Four side bars join the front and rear bumpers of an underwater vehicle. They carry its floats and cables, and people lift it by them.

Origin: midway between the bumpers, on the axis of the bar's middle part; z along it, x outboard, y up. This is an upper bar; the lower two are the same bar turned over, with the clips on top. At each end the bar stands in a Ø10.3 socket, centred at x 24.5, from z 179 to 186, and an M3 screw enters along x at z 183. The floats clamp on a Ø10 bar at x 0, from z -66.5 to 66.5, with M3 screws through it along x at z 0 and ±60.5. Cable clips, 5.8 mm long, snap into Ø4 holes in the underside at z ±115, where the bar must still be straight. A vertical Ø4 hole at z ±171 is for mounting extras; nothing on the vehicle itself uses it.

Someone may lift with 100 N upward at z 90. It lives in salt water and gets scraped on quays. 8,000 a year.

The bar is Ø10 by its sockets, and must step 24.5 mm outboard between the clips and the ends. A tube bent twice at each end does this in one piece, with no joint to corrode. It is 6061, bent in the softer T4 temper at 45° on a 20 mm radius, then aged to T6, drilled and anodised. The outside of the bend stretches by up to 5/20, or 25%, and tube already in T6 would crack at about 10%. T4 takes about twice that, and so short a bend shares its stretch with the straight tube beside it; the first bends must still be checked for cracks. The first bend starts at z 122, past the clip, and the tube is straight again from z 163.

The wall is 1.5 mm. With 100 N at z 90 the bending moment is 6.9 N m there, on 74.6 mm³: 93 MPa. At the clip hole the moment is 5.1 N m on a weakened section, about 110 MPa. Yield is near 270.

The screw holes are 3.4 mm and clear. A 1.5 mm wall would hold only three turns of M3, so the end screws need a nut in the bore. A Ø4 vertical hole is drilled at z ±171 as well.

CAD program (FreeCAD, mm):

```python
"""Rail. Drawn about its straight middle; the ends step out toward +x."""

import math
import FreeCAD as App
import Part
from FreeCAD import Vector


def tan(degrees):
    return math.tan(math.radians(degrees))


M3_CLEAR = 3.4
RAIL_D, RAIL_WALL = 10, 1.5  # 10 tube
RAIL_JOG = 24.5
RAIL_KNEE, RAIL_END, RAIL_BEND_R, RAIL_BEND = 130, 186, 20, 45
RAIL_SCREW_Z = 183
RAIL_MOUNT_Z = 171
CLIP_Z, CLIP_HOLE = 115, 4
FLOAT_SCREWS = [-60.5, 0, 60.5]


def filleted_path(points):
    """A wire through the points, each corner a bend of RAIL_BEND degrees rounded to RAIL_BEND_R."""
    setback = RAIL_BEND_R * tan(RAIL_BEND / 2)
    sagitta = RAIL_BEND_R / math.cos(math.radians(RAIL_BEND / 2)) - RAIL_BEND_R
    edges = []
    start = points[0]
    for before, corner, after in zip(points, points[1:], points[2:]):
        u = (before - corner).normalize()
        v = (after - corner).normalize()
        a, b = corner + u * setback, corner + v * setback
        middle = corner + (u + v).normalize() * sagitta
        edges += [Part.LineSegment(start, a).toShape(), Part.Arc(a, middle, b).toShape()]
        start = b
    edges.append(Part.LineSegment(start, points[-1]).toShape())
    return Part.Wire(edges)


def drilled(origin, z_dir, d, depth):
    """A hole into the plane at origin that faces z_dir."""
    return Part.makeCylinder(d / 2, depth + 1, origin + z_dir, z_dir * -1)


def rail_holes():
    """Origin, outward direction, diameter and depth of each cross hole."""
    r = RAIL_D / 2
    return ([(Vector(RAIL_JOG + r, 0, s * RAIL_SCREW_Z), Vector(1, 0, 0), M3_CLEAR, RAIL_D + 1) for s in (1, -1)]
            + [(Vector(RAIL_JOG, r, s * RAIL_MOUNT_Z), Vector(0, 1, 0), 4, RAIL_D + 1) for s in (1, -1)]
            + [(Vector(-r, 0, z), Vector(-1, 0, 0), M3_CLEAR, RAIL_D + 1) for z in FLOAT_SCREWS]
            + [(Vector(0, -r, s * CLIP_Z), Vector(0, -1, 0), CLIP_HOLE, r) for s in (1, -1)])


elbow = RAIL_KNEE + RAIL_JOG / tan(RAIL_BEND)
path = filleted_path([Vector(x, 0, z) for x, z in [
    (RAIL_JOG, -RAIL_END), (RAIL_JOG, -elbow), (0, -RAIL_KNEE),
    (0, RAIL_KNEE), (RAIL_JOG, elbow), (RAIL_JOG, RAIL_END)]])


def swept(radius):
    """A round bar along the path."""
    circle = Part.makeCircle(radius, Vector(RAIL_JOG, 0, -RAIL_END), Vector(0, 0, 1))
    return path.makePipeShell([Part.Wire(circle)], True, False)


rail = swept(RAIL_D / 2).cut(swept(RAIL_D / 2 - RAIL_WALL))
rims = [e for e in rail.Edges
        if abs(e.CenterOfMass.z) > RAIL_END - 0.1 and e.Length > 2 * math.pi * (RAIL_D / 2 - 0.1)]
rail = rail.makeChamfer(0.4, rims)
rail = rail.cut([drilled(*hole) for hole in rail_holes()])

result = rail
Part.show(result)
```
